Cables pass up through the middle of a greased, hollow reducer in a robot's base. A standing tube must keep the grease away from them.

Datum: the lower end face of the reducer's output, z upward along the axis.

- The output has a 62 mm bore, and four M5 threads on a 76 circle in its end face.
- Below z = 0 the base leaves a round space 100 mm across.
- From above, a lip seal for a 60 mm shaft runs on the tube at z = 125. It turns ±170° at up to 148°/s.
- Round the tube spins the reducer's input sleeve, bore 64 mm, at about 900 rpm.
- Inside it turns a plastic cable guard, 52.6 mm across. It is put in after the seal, and the underside of its flange passes over the tube's end at z = 130.
- Grease must not pass the lower joint either.
- Yearly need: 240.

The tube has to fit between a guard of 52.6 mm and a sleeve of 64 mm, and its outside is also a seal's running surface. I turn it from C45, blackened. The lip moves at only 0.08 m/s, so I leave the steel unhardened.

Outside it is 60 mm, as the seal wants, which leaves 2 mm to the spinning sleeve. The bore is 54, which leaves 0.7 mm round the guard and a 3 mm wall. The top ends at z = 129, just past the lip and 1 mm under the guard's flange. Its chamfer is too slim for the seal to slide on unaided: it narrows the end only to 58.5 mm, where a 60 mm seal wants about 56, and the lip could catch and fold. A chamfer that long would run too near the lip's track, so the seal goes on over a thin tapered cap, 56 mm or less at its nose, with a 0.3 mm skirt that covers the chamfer. The cap is a fitting tool: it is drawn off upward before the guard goes in, and one serves for all the tubes.

At the bottom a pilot 14 mm long centres the tube in the reducer's 62 mm bore. An O-ring groove in the pilot closes the joint, and the wall under it is still 2.45 mm. A flange 90 mm across and 5 thick takes the four M5 screws from below.

The part in CadQuery (millimetres):

```python
"""Cable tube."""

import cadquery as cq

CLEAR = {3: 3.4, 4: 4.5, 5: 5.5, 6: 6.6, 8: 9, 10: 11, 12: 13.5, 16: 18}
PLAY = 0.04  # a spigot in its H7 seat, on the diameter


class Ring:
    """A bolt circle."""

    def __init__(self, pcd, count, size, start=0):
        self.pcd = pcd
        self.count = count
        self.size = size
        self.start = start


def spun(outline):
    """Revolves an outline of (diameter, height) about the Z axis."""
    points = [(d / 2, z) for d, z in outline]
    return cq.Workplane("XZ").polyline(points).close().revolve(360, (0, 0), (0, 1))


SPIGOT_H = 5
DECK_Z = 135
TUBE_D = 60
SEAL_Z = 260
TUBE_BORE, TUBE_FLANGE, TUBE_FLANGE_T, TUBE_BOLTS = 54, 90, 5, Ring(76, 4, 5, 45)
TUBE_PILOT = TUBE_D + 2
TUBE_PILOT_L = 14
TUBE_GROOVE = (58.9, 6, 8.7)
TUBE_L = SEAL_Z - 1 - DECK_Z + SPIGOT_H


def bore_outline(d, z0, z1, lead=0.5):
    """A through bore with both mouths chamfered, from z1 back to z0."""
    return [(d + 2 * lead, z1), (d, z1 - lead), (d, z0 + lead), (d + 2 * lead, z0)]


# The top chamfer is too slim for the seal's lip: the seal goes on over a tapered cap, which is then drawn off
TUBE_OUT = [
    (TUBE_FLANGE - 1, -TUBE_FLANGE_T),
    (TUBE_FLANGE, 0.5 - TUBE_FLANGE_T),
    (TUBE_FLANGE, 0),
    (TUBE_PILOT - PLAY, 0),
    (TUBE_PILOT - PLAY, TUBE_PILOT_L),
    (TUBE_D, TUBE_PILOT_L + 3),
    (TUBE_D, TUBE_L - 2),
    (TUBE_D - 1.5, TUBE_L),
]
TUBE_IN = bore_outline(TUBE_BORE, -TUBE_FLANGE_T, TUBE_L, 1)


def groove(d, z0, z1):
    return spun([(d, z0), (d + 8, z0), (d + 8, z1), (d, z1)])


bolt_holes = (
    cq.Workplane("XY")
    .polarArray(TUBE_BOLTS.pcd / 2, TUBE_BOLTS.start, 360, TUBE_BOLTS.count)
    .circle(CLEAR[TUBE_BOLTS.size] / 2)
    .extrude(-TUBE_FLANGE_T)
)

tube = spun(TUBE_OUT + TUBE_IN).cut(groove(*TUBE_GROOVE)).cut(bolt_holes)

result = tube
```
